Molten zinc at 430 °C and up to 276 bar passes from a heated nozzle body into a die through a replaceable end piece, pressed on the die with 9.5 kN at every shot. Measured from the body's front face, the piece screws into an M20 x 1.5 socket with 22 mm of thread and a flat floor 26 mm deep, where a 5 mm metal bore arrives; the die's seat is a 90° cone with a 16 mm mouth, 84 mm in front when the nozzle is forward. A coil heater of 26 mm bore and 50 mm length grips the piece, a 50 mm hole surrounds it near the die, and it is changed from the front, between the open dies, the nearer of which stands 19 mm from the piece's axis, with the heater taken off first; 20 a year are needed, plus spares.

The tip has to seal at both ends and come out from the front.

At the die it ends in a 90° cone with an 8 mm flat, which enters the seat by 4 mm. Contact between 8 and 16 mm diameter gives 9,500 / 151 mm² = 63 N/mm².

At the body, a 16 mm nose seals on the socket's floor. The collar stops 1 mm short of the body's face, so it can't take the load off the nose. The seating force presses this joint together: 9,500 / 181 mm² = 52 N/mm².

The 5 mm bore runs straight through at the body's size, so there is no ledge to hold zinc.

The shaft is 26 mm, to suit the heater. The hexagon behind it is 27 mm across flats, just larger, so a deep socket slides over the shaft to reach it. The hexagon begins 68 mm behind the tip's end, so the socket must be hollow for at least 80 mm, to grip 12 mm of it. Common deep sockets are about 80 mm long with their drive end, and don't reach: it takes an extra-long one, at most 37 mm across to pass the nearer die.

H13 keeps its hardness at 430 °C. The tip is turned, gun-drilled, milled for the hexagon and hardened.

The model, in CadQuery:

```python
"""Nozzle tip."""

import math
import cadquery as cq

CHANNEL_FLOOR, WEAR_PLATE = 30, 6
DIE_BACK = CHANNEL_FLOOR + WEAR_PLATE
NOZZLE_SEAT = 4
PLUNGER_BACK, NOZZLE_STROKE = 460, 12
METAL_BORE = 5
NECK_FRONT = -110
NOZZLE_LENGTH = 290
TIP_SOCKET = 26
TIP_LENGTH = PLUNGER_BACK + NECK_FRONT - NOZZLE_LENGTH + DIE_BACK + NOZZLE_SEAT - NOZZLE_STROKE
TIP, TIP_COLLAR, TIP_HEXAGON = 26, 30, (27, (1, 20))  # a deep socket, 37 across, passes between the open dies and over the tip to its hexagon
TIP_RELIEF = (18, 4, -1)  # behind its thread: root, width, place


def make_nozzle_tip():
    across, (low, high) = TIP_HEXAGON
    root, width, z = TIP_RELIEF
    # half the relief's opening at the thread's radius
    opening = math.sqrt((width / 2) ** 2 - ((root + width) / 2 - 10) ** 2)

    body = (
        cq.Workplane("XZ")
        .moveTo(0, TIP_LENGTH)
        .lineTo(4, TIP_LENGTH)
        .lineTo(TIP / 2, TIP_LENGTH + 4 - TIP / 2)
        .lineTo(TIP / 2, high + 2)
        .lineTo(TIP_COLLAR / 2, high)
        .lineTo(TIP_COLLAR / 2, low)
        .lineTo(10, low)
        .lineTo(10, z + opening)
        .threePointArc((root / 2, z), (10, z - opening))
        .lineTo(10, 8 - TIP_SOCKET)
        .lineTo(8, 6 - TIP_SOCKET)
        .lineTo(8, -TIP_SOCKET)
        .lineTo(0, -TIP_SOCKET)
        .close()
        .revolve(360, (0, 0), (0, 1))
    )
    hexagon = (
        cq.Workplane("XY", origin=(0, 0, -TIP_SOCKET))
        .polygon(6, across / math.cos(math.pi / 6))
        .extrude(TIP_LENGTH + TIP_SOCKET)
    )
    return body.intersect(hexagon).faces(">Z").workplane(origin=(0, 0, TIP_LENGTH)).hole(METAL_BORE)


result = make_nozzle_tip()
```
